The last axis of a robot's wrist is driven by a long 8 mm shaft with a mitre gear at its rear end and a reducer's wave generator at its front. The shaft needs a carrier that can be built up on the bench and slid in from the front. Datum: the gears' crossing point, forward positive, in mm.

- Mitre gear: back face at 22, with a boss 10.5 across that reaches to 25.6 and bears on the inner ring.
- Wave generator: hub begins at 166.8.
- Wrist body: front face at 156 with a 56 bore, 8 deep; the passage behind narrows to 32 up to 46.
- Reducer: input face at 162 with a 56 recess, 5 deep; six M4 screws on a 71 circle pass through into the wrist.
- Bearings: two 698 (8 × 19 × 6), one to take thrust both ways.
- 0.3 N m, 0.9 at peak; 5,000 rpm.
- Light. 200 a year.

One turned tube with a flange holds both bearings in line and makes shaft, gear and wave generator a single insert. The bearings sit at its two ends, about 135 mm apart, close behind the gear and the wave generator, so neither overhangs far.

The rear bearing lies between a shoulder and a circlip, which takes thrust both ways. The front seat is 1 mm deeper than its bearing, room for a wave spring, so that bearing can float as the tube warms.

The nose is 26 mm across and passes the 32 mm passage with 3 mm all round. Over the circlip groove it still has a 3 mm wall. Further forward it thickens to 32 mm. The flange is 6 mm thick, the distance between wrist and reducer, and spigots on both its sides centre the one on the other.

Loads are small, so 6061 aluminium serves, turned from bar, with the six holes drilled afterwards.

The part in CadQuery (millimetres):

```python
"""Twist cartridge."""

import cadquery as cq

LEAD = 0.5  # lead-in chamfer
PLAY = 0.04  # off a pilot's diameter
SLIDE = 0.01  # play of an outer ring that slides into its housing, as both do here
CLEAR = {3: 3.4, 4: 4.5, 5: 5.5, 6: 6.6, 8: 9, 10: 11, 12: 14, 14: 15.5, 16: 17.5}

WAVE_OD = 79
WAVE_PCD = 71
WAVE_SCREWS = 6
WAVE_RECESS = 56
WAVE_RECESS_H = 5

B698_OD = 19
B698_WIDTH = 6
B698_SLIDING = B698_OD + SLIDE
SHOULDER_BORE = 13
SPRING_H = 1
CIRCLIP_D = 20
CIRCLIP_GROOVE_W = 1.1
CIRCLIP_ROOM = 2.6
MITRE_BACK = 23
SPIGOT_D = WAVE_RECESS - PLAY
SPIGOT_H = WAVE_RECESS_H - 0.2
NOSE_D = 26
WRIST_END = 156
TWIST_INPUT = 162
CARTRIDGE_END = TWIST_INPUT + SPIGOT_H

# The first bearing is fixed between shoulder and circlip.
# The second floats on a wave spring.
FIXED = MITRE_BACK + CIRCLIP_ROOM + B698_WIDTH
FLOOR = CARTRIDGE_END - B698_WIDTH - SPRING_H
MITRE_GROOVE = MITRE_BACK + CIRCLIP_ROOM  # behind the mitre gear

nose_r = NOSE_D / 2
spigot_r = SPIGOT_D / 2
flange_r = WAVE_OD / 2
seat_r = B698_SLIDING / 2
shoulder_r = SHOULDER_BORE / 2

# Half the section as (radius, z), anticlockwise, with its square outer corners broken
section = [
    # outside
    (nose_r - LEAD, MITRE_BACK),
    (nose_r, MITRE_BACK + LEAD),
    (nose_r, 60),
    (16, 100),
    (16, WRIST_END - 7),
    (spigot_r - LEAD, WRIST_END - 7),
    (spigot_r, WRIST_END - 7 + LEAD),
    (spigot_r, WRIST_END),
    (flange_r - LEAD, WRIST_END),
    (flange_r, WRIST_END + LEAD),
    (flange_r, TWIST_INPUT - LEAD),
    (flange_r - LEAD, TWIST_INPUT),
    (spigot_r, TWIST_INPUT),
    (spigot_r, CARTRIDGE_END - LEAD),
    (spigot_r - LEAD, CARTRIDGE_END),
    # bore
    (seat_r + LEAD, CARTRIDGE_END),
    (seat_r, CARTRIDGE_END - LEAD),
    (seat_r, FLOOR),
    (shoulder_r + LEAD, FLOOR),
    (shoulder_r, FLOOR - LEAD),
    (shoulder_r, FIXED + LEAD),
    (shoulder_r + LEAD, FIXED),
    (seat_r, FIXED),
    # circlip groove
    (seat_r, MITRE_GROOVE),
    (CIRCLIP_D / 2, MITRE_GROOVE),
    (CIRCLIP_D / 2, MITRE_GROOVE - CIRCLIP_GROOVE_W),
    (seat_r, MITRE_GROOVE - CIRCLIP_GROOVE_W),
    (seat_r, MITRE_BACK + LEAD),
    (seat_r + LEAD, MITRE_BACK),
]

body = cq.Workplane("XZ").polyline(section).close().revolve(360, (0, 0, 0), (0, 1, 0))

screw_holes = (
    cq.Workplane("XY", origin=(0, 0, WRIST_END - 0.5))
    .polarArray(WAVE_PCD / 2, 0, 360, WAVE_SCREWS)
    .circle(CLEAR[4] / 2)
    .extrude(TWIST_INPUT - WRIST_END + 1)
)

result = body.cut(screw_holes)
```
